This part carries the four fingers of a prosthetic hand. Datum: x from the hand's centreline, y from the wrist axis, z from the finger axes, in mm.

- Four posts have 10 mm shanks, 11 long, with an M3 cross thread 5.5 behind their shoulders. Shoulders centre on (-32.2, 96.9), (-8.5, 99), (17.5, 99) and (35.3, 96.8). The first leans 16° outward, the last 12°. Their cross threads open toward the back, and their mouths lean 7, 7, 4 and 12° toward -x.
- A plate lies on top at z = 6, with 3.4 holes at (-20, 93), (4.5, 93), (25.3, 94.5) and 3 mm dowel holes at (-19, 87), (25.3, 87). The plate is 2 mm thick; on it lies a frame with M3 threads, 5.5 deep, over the 3.4 holes, and with holes for the same dowels.
- A cover ends at y = 83.8; its outer face is z = -8.
- A 0.8 mm line leaves each shank's rear. The third and fourth slant to x = 8.5 and 25.5 at y = 56 to 77.
- 50 N on a fingertip puts 4.6 N m on a post.
- Visible, worn daily. 40 yearly.

Four angled seats have to agree with each other and with the plate, so I mill one bar from 6061-T6, ream the seats in a jig and polish it. It is 88 mm wide, 14 mm deep from plate to back, and 15 mm long at the middle.

The front face slants at both ends by 16° and 12°, so every post's shoulder lands square. The 10 mm seats run right through to let the lines out. Over the 11 mm shank, 4.6 N m act as a couple of about 620 N. Each seat leaves 1 mm of metal on the plate's side, which the plate backs up, and 3 mm at the back, where a countersunk M3 holds the post.

Three M3 cap screws sink into the back, with 9.5 mm of metal under their heads, and two pressed dowels locate the plate. Two 7 mm scoops in the rear face free the slanting lines. The outer lower edges are rounded 5 mm.

The model, in CadQuery:

```python
"""Knuckle bar."""

import math
import cadquery as cq

BACK_Z = 12
BACK_H = 14
PLATE_Z = BACK_Z + BACK_H
FINGER_Z = BACK_Z + 8  # knuckle axes
M3_CLEAR = 3.4
M3_BORE = 6
M3_SINK = 6.8
DOWEL_D = 3
DOWEL_PRESS = 0.02
SHANK_D = 10
SHANK_L = 11
SHANK_SCREW = 5.5
FRONT_Y = 99
LEFT_X = -39
RIGHT_X = 49
LITTLE_CORNER, LITTLE_FAN, LITTLE_POST = -25, 16, 7.5
INDEX_CORNER, INDEX_FAN, INDEX_POST = 25, 12, 10.5
FRONT = [(RIGHT_X, FRONT_Y - (RIGHT_X - INDEX_CORNER) * math.tan(math.radians(INDEX_FAN)), 6), (INDEX_CORNER, FRONT_Y, 3),
         (LITTLE_CORNER, FRONT_Y, 3), (LEFT_X, FRONT_Y - (LITTLE_CORNER - LEFT_X) * math.tan(math.radians(LITTLE_FAN)), 1)]


def off_corner(x, fan, distance):
    """The seat of a post on the slanted end of the palm's front."""
    way = -math.copysign(distance, fan)
    return x + way * math.cos(math.radians(fan)), FRONT_Y + way * math.sin(math.radians(fan))


FINGERS = {
    "little": (off_corner(LITTLE_CORNER, LITTLE_FAN, LITTLE_POST), LITTLE_FAN, 7),
    "ring": ((-8.5, FRONT_Y), 0, 7),
    "middle": ((17.5, FRONT_Y), 0, 4),
    "index": (off_corner(INDEX_CORNER, -INDEX_FAN, INDEX_POST), -INDEX_FAN, 12),
}
BAR_Y, BAR_BACK, BAR_R = 84, 8, 5  # knuckle bar: rear face, depth under the finger axes, rounded ends
BAR_SCREWS, BAR_SEAT = [(-20, 93), (4.5, 93), (25.3, 94.5)], 9.5
BAR_DOWELS, BAR_DOWEL_IN = [(-19, 87), (25.3, 87)], 3  # they pass the base plate, and locate the frame too
POST_SCREW_IN, POST_SINK_OUT = 0.8, 2.5
SCOOPS, SCOOP_D, SCOOP_DEPTH = [(12.5, BAR_Y), (29, BAR_Y - 2)], 7, 9  # where the middle finger's and the index's line slant off


def drill(at, along, d, length):
    return cq.Solid.makeCylinder(d / 2, length, cq.Vector(*at), cq.Vector(*along))


def sink(at, along, d):
    return cq.Solid.makeCone(d / 2, 0, d / 2, cq.Vector(*at), cq.Vector(*along))


def post_seat(finger, z=0):
    (x, y), fan, roll = FINGERS[finger]
    return (cq.Location(cq.Vector(x, y, z))
            * cq.Location(cq.Vector(0, 0, 0), cq.Vector(0, 0, 1), fan)
            * cq.Location(cq.Vector(0, 0, 0), cq.Vector(0, 1, 0), roll))


BAR = [(LEFT_X, BAR_Y), (RIGHT_X, BAR_Y), *[(x, y) for x, y, _ in FRONT]]

top = PLATE_Z - FINGER_Z
bar = cq.Workplane("XY", origin=(0, 0, -BAR_BACK)).polyline(BAR).close().extrude(top + BAR_BACK)
for x, y, radius in FRONT:
    bar = bar.edges(cq.selectors.NearestToPointSelector((x, y, (top - BAR_BACK) / 2))).fillet(radius)

rounded = (
    cq.Workplane("XY", origin=(LEFT_X - 0.01, 0, -BAR_BACK))
    .box(RIGHT_X - LEFT_X + 0.02, 2 * FRONT_Y, top + BAR_BACK, centered=False)
    .edges("|Y and <Z")
    .fillet(BAR_R)
)
bar = bar.intersect(rounded)

# a post's shank and its screw, with the seat at the origin
screw_z = POST_SCREW_IN - BAR_BACK
post_cuts = [
    drill((0, 0, 0), (0, -1, 0), SHANK_D, 2 * SHANK_L),
    sink((0, 1, 0), (0, -1, 0), SHANK_D + 2.8),
    drill((0, -SHANK_SCREW, screw_z), (0, 0, 1), M3_CLEAR, BAR_BACK - POST_SCREW_IN),
    sink((0, -SHANK_SCREW, screw_z - POST_SINK_OUT), (0, 0, 1), M3_SINK + 2 * POST_SINK_OUT),
]
for finger in FINGERS:
    for tool in post_cuts:
        bar = bar.cut(tool.moved(post_seat(finger)))

for x, y in SCOOPS:
    bar = bar.cut(drill((x, y, top), (0, 0, -1), SCOOP_D, SCOOP_DEPTH))
for x, y in BAR_SCREWS:
    bar = bar.cut(drill((x, y, -BAR_BACK), (0, 0, 1), M3_CLEAR, top + BAR_BACK))
    bar = bar.cut(drill((x, y, -BAR_BACK), (0, 0, 1), M3_BORE, top - BAR_SEAT + BAR_BACK))

dowel_r = (DOWEL_D - DOWEL_PRESS) / 2
dowel_depth = BAR_DOWEL_IN + 0.6
dowel_hole = (
    cq.Workplane("XZ")
    .polyline([(0, 0), (dowel_r, 0), (dowel_r, -dowel_depth), (0, -dowel_depth - dowel_r * math.tan(math.radians(31)))])
    .close()
    .revolve(360, (0, 0, 0), (0, 1, 0))
)
for x, y in BAR_DOWELS:
    bar = bar.cut(dowel_hole.translate((x, y, top)))

result = bar
```
